A walking robot's joints are servos with a disc on each of two opposite faces. This part links both discs of one servo to the next link.

Requirements, from the centre of the mounting face:
- The joint axis runs parallel to that face, 27 mm above it.
- Disc faces are 52.4 mm apart, centred; one disc can be pushed in 0.5 mm during fitting.
- Each disc is 20 mm across, with a 2 mm threaded flange: four M3 on a 14 mm circle, one of them straight below the axis. On the driven side a 7.5 mm screw collar centres the part.
- The mounting face takes four M3 on a 10 mm square. It meets a flat floor, or another of these parts turned by 90°.
- The servo's near corners swing 13.5 mm from the axis. Mounting screws stand 4 mm inside the part.
- Stall torque 1.62 N m, through the driven disc only; the same again as a sideways moment over both discs.
- 6,000 a year.

Two discs and one mounting face call for a U. At 6,000 a year a progressive die pays, so the bracket is pierced, notched, bent and parted from 2 mm aluminium 5052-H32, which takes the 2 mm inside radius.

The arms are 52.4 mm apart inside; the disc that pushes in gives the room to slide them on. They are 20 mm wide, like the discs, and end in a 10 mm radius about the axis, which makes the bracket 37 mm high and leaves 1.4 mm outside the screw holes. The 8 mm eye fits round the 7.5 mm collar. With 2 mm sheet, an M3 x 4 fills the disc's 2 mm thread.

Stall puts 1,620 / (4 x 7) = 58 N on each driven screw. The web suffers most, as one arm twists it: about 65 MPa, against 110 in shear yield. The sideways moment is only 31 N an arm. Screw ends stay 21 mm from the axis, clear of the servo's corners.

The model, in build123d:

```python
"""Long bracket."""

from build123d import *

SHEET = 2
BEND_R = 2  # least inside radius of 5052-H32
M3_HOLE = 3.2
SMALL_EYE, LARGE_EYE = 6, 8
WEB_SQUARE = 10  # four M3, which match after a quarter turn
BOLT_CIRCLE = 14  # standard 25T servo disc
SERVO_H = 40.5
BOSS_H = 0.65
IDLER_FLOAT = 0.5  # each way; with the idler pushed home it is the clearance of the yoke over both discs
DISC_H = 4.8
DISC_SEAT = SERVO_H / 2 + BOSS_H + IDLER_FLOAT
DISC_FACE = DISC_SEAT + DISC_H
STRIP_W = 20
LONG_H, LONG_REACH = 37, 27
LONG_SPAN = 2 * (DISC_FACE + SHEET)


def square(side, x=0, y=0):
    return [(x + i * side / 2, y + j * side / 2) for i, j in ((-1, -1), (1, -1), (1, 1), (-1, 1))]


def diamond(circle, x=0, y=0):
    return [(x + i * circle / 2, y + j * circle / 2) for i, j in ((1, 0), (0, 1), (0, -1), (-1, 0))]


WEB_HOLES = {SMALL_EYE: [(0, 0)], M3_HOLE: square(WEB_SQUARE)}
LONG_ARM_HOLES = {LARGE_EYE: [(0, LONG_REACH)], M3_HOLE: diamond(BOLT_CIRCLE, 0, LONG_REACH)}


def holes(pattern):
    with BuildSketch() as sketch:
        for diameter, centres in pattern.items():
            with Locations(*centres):
                Circle(diameter / 2)
    return sketch.sketch


def u_section(span, height):
    """A bent U, its web's outer face on y = 0."""
    with BuildSketch() as sketch:
        Rectangle(span, height, align=(Align.CENTER, Align.MIN))
        fillet(sketch.vertices().group_by(Axis.Y)[0], BEND_R + SHEET)
        with Locations((0, SHEET)):
            RectangleRounded(span - 2 * SHEET, 2 * height, BEND_R, align=(Align.CENTER, Align.MIN), mode=Mode.SUBTRACT)
    return sketch.sketch


def wall_outline(width, height, corner, pattern):
    """An arm or wall seen square on, with its holes; a corner of half the width makes a round end."""
    with BuildSketch() as sketch:
        if corner < width / 2:
            Rectangle(width, height, align=(Align.CENTER, Align.MIN))
            fillet(sketch.vertices().group_by(Axis.Y)[-1], corner)
        else:
            Rectangle(width, height - corner, align=(Align.CENTER, Align.MIN))
            with Locations((0, height - corner)):
                Circle(corner)
        add(holes(pattern), mode=Mode.SUBTRACT)
    return sketch.sketch


with BuildPart() as bracket:
    extrude(Plane.XZ * u_section(LONG_SPAN, LONG_H), amount=STRIP_W / 2, both=True)
    extrude(Plane.YZ * wall_outline(STRIP_W, LONG_H, STRIP_W / 2, LONG_ARM_HOLES), amount=LONG_SPAN, both=True, mode=Mode.INTERSECT)
    extrude(holes(WEB_HOLES), amount=SHEET, mode=Mode.SUBTRACT)

result = bracket.part
```
